When the breaker is closed, a pin drops through a slotted bar and locks its truck. Design the block that guides the pin over the bar.

Measure from the truck's floor, z up, on the pin's axis. The bar is 24 mm wide and 6 mm thick, with its middle at z 12.5, and slides fore and aft right through the block. The pin is 9.9 mm in diameter. Raised, its tip is at z 18.5, with a taper of 2.5 mm. A return spring, 13 mm outside, stands on the block under the pin's collar, which comes down to z 50; the spring needs at least 9 mm there.

The floor is 3 mm sheet and can be reached from below. A forced crank drives the bar against the pin with 7 kN. The pin works thousands of times, indoors and ungreased. 2,000 a year.

The bar runs straight through, so the block has one constant section along its travel. That makes it a slice of an extrusion: 6061-T6, sawn 25 mm long.

The tunnel is 25 mm wide and 16 mm high, which leaves the bar 0.5 mm at each side and above. Over it a 10 mm bore, reamed, guides the pin for 23 mm. The flat top at z 39 carries the spring and leaves it 11 mm. Hard anodising gives the pin a surface that wears slowly.

Two feet take M6 screws from below, 19 mm from the axis. The forced bar tips the block with 7 kN x 12.5 mm over half its length, 12.5 mm, so each screw pulls 3.5 kN and shares the same shear. M6 of class 8.8 holds that.

CAD program (build123d, mm):

```python
"""Index guide."""

import math
from build123d import *

PLATE = 3
RAIL_Z = 930
LIMIT_AXIS = 12.5
TRUCK_Z = RAIL_Z + 4
TRAY_FLOOR = TRUCK_Z + PLATE
FORK_Z = 1030
MAIN = (274, FORK_Z)  # shaft centres as y, z
ARM_TIP_D = 36
INDEX_W = 24
INDEX_T = 6
INDEX_PIN_TOP = MAIN[1] - ARM_TIP_D / 2
INDEX_GUIDE_TOP, INDEX_FEET = INDEX_PIN_TOP - 36, ((-19, 0), (19, 0))
X, Y, Z = Vector(1, 0, 0), Vector(0, 1, 0), Vector(0, 0, 1)
CUT = Mode.SUBTRACT
PITCH = {3: 0.5, 4: 0.7, 5: 0.8, 6: 1, 8: 1.25, 10: 1.5, 12: 1.75, 16: 2}
TAP_DRILL = {3: 2.5, 4: 3.3, 5: 4.2, 6: 5, 8: 6.8, 10: 8.5, 12: 10.2, 16: 14}
PLANES = {"x": (Plane.YZ, X), "y": (Plane.XZ, Y), "z": (Plane.XY, Z)}


def raise_sketch(sketch, axis, start, end, mode=Mode.ADD, draft=0):
    plane, way = PLANES[axis]
    way_out = way * math.copysign(1, end - start)
    faces = (Pos(way * start) * (plane * sketch)).faces()
    extrude(Sketch([f if f.normal_at().dot(way_out) > 0 else -f for f in faces]), amount=abs(end - start), dir=way_out, taper=draft, mode=mode)


def outline(corners):
    """A polygon; a third number rounds that corner."""
    with BuildSketch(mode=Mode.PRIVATE) as sketch:
        with BuildLine():
            Polyline([c[:2] for c in corners], close=True)
        make_face()
        for u, v, radius in (c for c in corners if len(c) == 3):
            fillet(sketch.vertices().sort_by_distance((u, v, 0))[0], radius)
    return sketch.sketch


def prism(axis, corners, start, end, mode=Mode.ADD, draft=0):
    raise_sketch(outline(corners), axis, start, end, mode, draft)


def rod(axis, d, start, end, centres=((0, 0),), mode=Mode.ADD, draft=0):
    with BuildSketch(mode=Mode.PRIVATE) as sketch, Locations(*centres):
        Circle(d / 2)
    raise_sketch(sketch.sketch, axis, start, end, mode, draft)


def bore(axis, d, start, end, centres=((0, 0),)):
    rod(axis, d, start, end, centres, CUT)


def blind_thread(axis, d, mouth, end, centres=((0, 0),)):
    """A tapped hole, and two pitches of its core hole beyond."""
    bore(axis, d, mouth, end, centres)
    bore(axis, TAP_DRILL[d], end, end + math.copysign(2 * PITCH[d], end - mouth), centres)


top, half, over = INDEX_GUIDE_TOP - TRAY_FLOOR, INDEX_W / 2 + 0.5, LIMIT_AXIS + INDEX_T / 2 + 0.5
with BuildPart() as guide:
    prism("y", [(-25, 0), (-half, 0), (-half, over), (half, over), (half, 0), (25, 0), (25, 24), (10, top), (-10, top), (-25, 24)], -12.5, 12.5)
    bore("z", 10, over, top)
    blind_thread("z", 6, 0, 11, INDEX_FEET)

result = guide.part
```
